Twelve fixed pivots per robot carry the swinging links of its locker doors, so we need 2,400 a year. Each stands on a sheet-metal shelf, z = 0, over an M6 bolt that passes through the shelf.

The link is 5 mm thick and lies from z = 4 to 9. It brings its own plastic bush: 10.04 mm bore, with an 18 mm flange underneath, from z = 3 to 4. A spring washer, 1.5 mm high when free and 15 N at 0.5 mm, goes on top of the link, and a flat 18 mm washer above that. The link must turn freely however hard the bolt is tightened.

A person leaning on an open door loads the pivot sideways with up to 100 N at the link's mid-height, and can lift the link against the flat washer with about 55 N. The doors are wiped with disinfectant.

The bolt's clamping force has to bypass the link, so the post is a sleeve that the bolt squeezes between flat washer and shelf. It ends at z = 9.8. That leaves 0.8 mm above the link, where the spring washer presses with about 10 N and takes out rattle, whatever the bolt does.

The journal is 9.96 mm for the bush, and the bore 6.2 mm for the M6 bolt, leaving a wall of 1.9 mm. On the bush's projected 10 × 6 mm, 100 N is only 1.7 MPa.

Its foot is a flange, 22 mm across and 3 mm thick. It gives the bush's flange a smooth steel face to run on, and spreads the sideways load over the thin shelf.

At 2,400 a year this should be a quick bar job: every diameter is reached from one end, then it is parted off. Stainless 303 needs no plating that would alter the fit.

The model, in OpenSCAD:

```openscad
// Pivot post. An M6 screw through it clamps its flange to the shelf.

$fn = 96;

LINK_LIFT = 4;
PIN_SHOULDER = 6.8;
ROOT_D = 10;
ROOT_FLANGE_D = 22;

ROOT_BORE = 6.2;
ROOT_SEAT = LINK_LIFT - 1;
ROOT_TOP = ROOT_SEAT + PIN_SHOULDER;
ROOT_OUTLINE = [
    [ROOT_D - 0.6, ROOT_TOP],
    [ROOT_D - 0.04, ROOT_TOP - 0.3],
    [ROOT_D - 0.04, ROOT_SEAT],
    [ROOT_FLANGE_D, ROOT_SEAT],
    [ROOT_FLANGE_D, 0]
];

// Half section through [diameter, z] points.
module lathe_section(points) {
    polygon([for (p = points) [p[0] / 2, p[1]]]);
}

rotate_extrude()
    lathe_section(concat([[ROOT_BORE, ROOT_TOP]], ROOT_OUTLINE, [[ROOT_BORE, 0]]));
```
